- Joins a toy robot's pelvis to its right leg, and meets a left frame on the robot's middle plane. 100,000 a year.
- Datum: hip axle centre on that plane; x toward the leg, y back, z up.
- Two 5 mm steel axles run along x, at y = 0 and y = 16. The leg swings 10° each way on the first. A link turns on the second, with its near face at x = 38.5.
- The leg's face is at x = 24. A slot there, 8.45 mm wide, passes round the second axle's support, and its ends stop the swing with up to 33 N.
- A 6.4 mm boss on the leg passes through at y = -16 and swings with it.
- A 4 mm pin along y, from y = -25 to -5, lies on the middle plane and must be held by both frames.
- The left frame's 5.4 mm screw boss stands 1 mm past the middle plane at y = 1.5, z = 14.2. It takes a 2.6 x 8 thread-forming screw from this frame's side.
- The pelvis has round openings of 43.5 mm. Its halves leave a 4 mm gap at z = -16, crossed by a 5.4 mm screw boss.
- A small two-pole plug must pass into the leg, through a 6.2 mm slot in the leg's face centred on y = 6.1, z = -11.5.

The frame has to seat two axles and a cross pin accurately and still let a boss and a plug through, so I make it one ABS moulding. It is a 43 mm drum with a 1.8 mm floor, ending at x = 23.7, which leaves 0.3 mm to the leg.

A central block reaches the middle plane and carries the hip axle. Half the pin's 4.04 mm channel is cut into its end face, so the two frames hold the pin between them once they are screwed together.

An 8 mm tube round the second axle runs out to x = 38.2, just short of the link. It also takes the leg's 33 N at the ends of the swing, with the steel axle inside it as a core.

The floor has an arc slot 7.1 mm wide for the 6.4 mm boss and a 6.2 mm hole for the plug. A 4 mm tab below, notched round the pelvis's screw boss, keeps the drum from turning.

CAD program (CadQuery, mm):

```python
"""Right hip frame. Origin on the floor under the hip: the hip axle lies at z = 168, and the finished part points to its leg along -x."""

import math
import cadquery as cq

leg_x = 40
hip_z = 168
link_y = 16  # the parallel link runs this far behind hip and ankle
stride = 10
wall = 1.8
taper = 0.011  # draft of ribs, bosses and bores, 0.6 degrees
inside_r = 0.8
play = 0.25
axle_play = 0.13


def sin(degrees):
    return math.sin(math.radians(degrees))


def cos(degrees):
    return math.cos(math.radians(degrees))


def polar(centre, radius, degrees):
    return centre[0] + radius * cos(degrees), centre[1] + radius * sin(degrees)


def slope(inset, height):
    """The draft angle that takes `inset` off each side over a height."""
    return math.degrees(math.atan(inset / height))


def rib(y0, y1, half, front_r, back_r, tip, root):
    """A block at hip height that has its size at depth tip and grows by its draft toward depth root."""
    grow = taper * (root - tip)
    outline = cq.Sketch().rect(y1 - y0 + 2 * grow, 2 * (half + grow)).vertices("<X").fillet(front_r + grow)
    if back_r:
        outline = outline.reset().vertices(">X").fillet(back_r + grow)
    return (
        cq.Workplane("YZ", origin=(-root, (y0 + y1) / 2, hip_z))
        .placeSketch(outline.reset())
        .extrude(root - tip, taper=slope(taper, 1))
    )


def turned(at, *levels):
    """A round body along -x at (y, z), through levels of (depth, diameter)."""
    plane = cq.Plane(origin=(0, *at), xDir=(-1, 0, 0), normal=(0, sin(37), -cos(37)))
    profile = [(levels[0][0], 0), *((w, d / 2) for w, d in levels), (levels[-1][0], 0)]
    return cq.Workplane(plane).polyline(profile).close().revolve(360, (0, 0), (1, 0))


def post(at, d, tip, root):
    """A boss or a bore that has its diameter at depth tip and grows by its draft toward depth root."""
    return turned(at, (tip, d), (root, d + 2 * taper * abs(root - tip)))


def notch(y0, y1, z, d):
    """A round way across the seam, from y0 to y1."""
    return cq.Workplane("XZ", origin=(0, y1, z)).circle(d / 2).extrude(y1 - y0)


def arc_slot(centre, radius, degrees, swing, width, start, end):
    """A slot along an arc, `swing` degrees to each side."""
    inner, outer = radius - width / 2, radius + width / 2
    a, b = degrees - swing, degrees + swing
    return (
        cq.Workplane("YZ", origin=(-end, 0, 0))
        .moveTo(*polar(centre, outer, a))
        .threePointArc(polar(centre, outer, degrees), polar(centre, outer, b))
        .threePointArc(polar(polar(centre, radius, b), width / 2, b + 90), polar(centre, inner, b))
        .threePointArc(polar(centre, inner, degrees), polar(centre, inner, a))
        .threePointArc(polar(polar(centre, radius, a), width / 2, a - 90), polar(centre, outer, a))
        .close()
        .extrude(end - start)
    )


clear_d = 2.9
boss_d, well_d, tube_d, spigot, screw_floor = 5.4, 5.4, 8, 1, 1.6
screw_seat = spigot + screw_floor
deep = 70  # past any skin


def screw_well(at):
    fit = boss_d + play
    return turned(
        at,
        (-0.1, fit + 0.6),
        (0.3, fit),
        (spigot, fit),
        (spigot, clear_d),
        (screw_seat, clear_d),
        (screw_seat, well_d),
        (deep, well_d + 2 * taper * (deep - screw_seat)),
    )


scoop_w = 16
hip = (0, hip_z)
hip_axle_d = 5
link_post_d = 8
link_t = 3
drive_r = 16
drive_pin_d = 4
drive_root_d = 6.4
wire_r, wire_angle, wire_hole_d = 13, -62, 6.2  # a foot's plug passes
frame_screw = (0, 152)
tab_w = 2
drum_d, drum_x, frame_x = 43, 15.8, leg_x - scoop_w - 0.3
drum_screw = polar(hip, 14.3, 84)
rocker_pin_y, rocker_pin_length, rocker_seat_y = -25, 20, -10.8


def hip_frame():
    """The drum between pelvis and thigh. It seats both axles; the two frames are screwed together and trap the cross pin."""
    link_at, step, r, fit = (link_y, hip_z), leg_x - link_t / 2 - 0.3, hip_axle_d / 2 + 1.7, hip_axle_d + axle_play

    # drum
    frame = turned(hip, (drum_x, drum_d), (frame_x - 0.8, drum_d - 0.3), (frame_x, drum_d - 1.9))
    room = post(hip, drum_d - 3.5, frame_x - wall, drum_x).faces("<X").edges().fillet(inside_r)
    frame = frame.cut(room)

    # hip axle and cross pin
    frame = frame.union(rib(rocker_seat_y, r, r, 1, r - 0.2, 0, frame_x - 1))
    frame = frame.cut(
        turned(hip, (-0.1, fit + 1), (0.3, fit + 0.42), (frame_x - 3, fit), (frame_x - 0.3, fit), (frame_x + 0.1, fit + 0.6))
    )
    frame = frame.cut(rib(rocker_seat_y + 1.6, -r - 0.3, 2.3, 1, 1, 3.8, frame_x + 1))
    frame = frame.cut(notch(rocker_seat_y - 1, rocker_pin_y + rocker_pin_length, hip_z, drive_pin_d + 0.04))

    # link axle
    frame = frame.union(
        turned(link_at, (frame_x - 1, link_post_d), (frame_x, link_post_d), (step, link_post_d - 0.32))
    ).union(rib(link_y - r, 20.2, r, r - 0.2, None, drum_x + 0.5, frame_x - 1))
    frame = frame.cut(
        turned(link_at, (drum_x + 0.4, fit + 0.7), (drum_x + 0.8, fit + 0.1), (frame_x - 2.8, fit), (frame_x, fit), (step, fit + 0.32))
    )

    # ways for the drive pin and the wire
    frame = frame.cut(arc_slot(hip, drive_r, 180, stride + 1, drive_root_d + 0.7, frame_x - 2.5, frame_x + 1))
    frame = frame.cut(turned(polar(hip, wire_r, wire_angle), (frame_x - 2.5, wire_hole_d), (frame_x + 1, wire_hole_d)))

    # tab at the frame screw
    tab_root = frame_x - 1
    tab = (
        cq.Workplane("YZ", origin=(-tab_root, *frame_screw))
        .rect(2 * (tab_w + 0.22), 10 + 2 * 0.22)
        .extrude(tab_root - 5, taper=slope(0.22, tab_root - 5))
    )
    tab_tip = cq.Workplane("YZ", origin=(-5, *frame_screw)).rect(2 * tab_w, 10).extrude(5, taper=slope(0.06, 5))
    frame = frame.union(tab.union(tab_tip))
    frame = frame.cut(notch(-5, 5, frame_screw[1], boss_d + 0.35))

    # drum screw
    frame = frame.union(post(drum_screw, tube_d, 0, frame_x - 1))
    return frame.cut(screw_well(drum_screw))


result = hip_frame()
```
